Three shafts run inside one another through a robot's forearm. This is the outermost; it takes a belt pulley's torque to a reducer.

Positions from the elbow axis, toward the wrist:

- Pulley, bore 35, at 1 to 21. Another pulley's face, turning independently, stands at −13.
- Ball bearings 35 × 62 × 14 at 31 to 45 and 35 × 55 × 10 at 200 to 210. The first locates the shaft both ways.
- Reducer's input, bore 35.01, at 1,040 to 1,104; it slides on.
- Hub keyways: 10 wide, 3.3 deep.
- Inside: three needle cups, 26 outside and 16 long, starting at −10, 345 and 760. They carry the inner shafts, 1.9 kg per metre.
- 17 Nm at peak, up to 4,830 rpm.
- 400 a year.

Torque is harmless here; whirling is the risk. A 35 × 26 tube with the inner shafts' weight, taken as pinned between the second bearing and the reducer, whirls at about 5,500 rpm. That is above 4,830, and the bearing pair stiffens it further.

I use hardened hollow shafting with a honed bore, which seats the needle cups directly. The piece runs from −11 to 1,096 and is ground true to its bore.

The wall is only 4.5 mm. A normal 10 × 8 key sinks 5 mm and would break through, so I use flat keys sunk 3 mm, each 22 long, at 13 and 1,078. Four circlip grooves, 1 mm deep, hold both bearings.

Beyond the second bearing the shaft is 0.02 mm thinner. That bearing slides down the long end freely and is tight only on its seat, and the reducer's input slides on too.

The part in FreeCAD (millimetres):

```python
"""Outer shaft."""

import FreeCAD as App
import Part
from FreeCAD import Vector

SEATED = 0.01  # by which a ball bearing's ring is tight on its shaft (k5) and in its seat (M6)
FOREARM_LENGTH = 1400  # axis 3 to the wrist centre
WRIST_MOTOR_REACH = 50
REDUCER_4_LENGTH = 69
MOTOR_SEAT_4 = -29
SEAM = 205
WRIST_FACE = 281  # from the wrist centre back to the output of reducer 4
REDUCER_4_BACK = FOREARM_LENGTH - WRIST_FACE - REDUCER_4_LENGTH
LARGE_KEY_LONG, LARGE_KEY_WIDE, LARGE_KEY_HIGH, LARGE_KEY_SUNK = 22, 10, 6, 3
KEY_TIGHT = 0.02  # P9 keyways
PULLEY_WIDE = 20
ARM_PULLEY_4 = MOTOR_SEAT_4 + WRIST_MOTOR_REACH - PULLEY_WIDE / 2  # from axis 3
CARRIER_BEARING = (35, 62, 14)
STEADY_BEARING = (35, 55, 10)
LARGE_NEEDLES = (20, 26, 16)
CARRIER_BEARING_AT = 31
CARRIER_SHOULDER = CARRIER_BEARING_AT + CARRIER_BEARING[2]
STEADY_BEARING_AT = SEAM - 5
OUTER_SHAFT_RINGS = [(CARRIER_BEARING_AT, CARRIER_SHOULDER), (STEADY_BEARING_AT, STEADY_BEARING_AT + STEADY_BEARING[2])]
CIRCLIP_GROOVE, CIRCLIP_WIDE = 33, 1.6
SHAFT_GROOVES = [groove for low, high in OUTER_SHAFT_RINGS for groove in ((low - CIRCLIP_WIDE, low), (high, high + CIRCLIP_WIDE))]

d = 35 + SEATED
bore = LARGE_NEEDLES[1]
start = ARM_PULLEY_4 - 22
end = REDUCER_4_BACK + 46
keys = (ARM_PULLEY_4 + 2, REDUCER_4_BACK + 28)
eased = OUTER_SHAFT_RINGS[1][1]
EDGE = 0.5


def turn(profile):
    """Revolves an outline of (radius, height) about the z axis."""
    points = [Vector(-r, 0, z) for r, z in profile]
    face = Part.Face(Part.makePolygon(points + points[:1]))
    return face.revolve(Vector(0, 0, 0), Vector(0, 0, 1), 360)


def stadium(length, width, x, z):
    """A slot along z, on the plane at x that looks outward."""
    r, s = width / 2, (length - width) / 2
    a, b = Vector(x, -r, z - s), Vector(x, -r, z + s)
    c, e = Vector(x, r, z + s), Vector(x, r, z - s)
    return Part.Face(Part.Wire([
        Part.LineSegment(a, b).toShape(),
        Part.Arc(b, Vector(x, 0, z + s + r), c).toShape(),
        Part.LineSegment(c, e).toShape(),
        Part.Arc(e, Vector(x, 0, z - s - r), a).toShape(),
    ]))


r, inner = d / 2, bore / 2
far = r - SEATED

piece = turn([
    (inner + EDGE, start),
    (r - EDGE, start),
    (r, start + EDGE),
    (r, eased),
    (far, eased + 1),
    (far, end - EDGE),
    (far - EDGE, end),
    (inner + EDGE, end),
    (inner, end - EDGE),
    (inner, start + EDGE),
])

for z in keys:
    slot = stadium(LARGE_KEY_LONG, LARGE_KEY_WIDE - KEY_TIGHT, r - LARGE_KEY_SUNK, z)
    piece = piece.cut(slot.extrude(Vector(LARGE_KEY_HIGH, 0, 0)))

for low, high in SHAFT_GROOVES:
    piece = piece.cut(turn([(CIRCLIP_GROOVE / 2, low), (d, low), (d, high), (CIRCLIP_GROOVE / 2, high)]))

result = piece
Part.show(result)
```
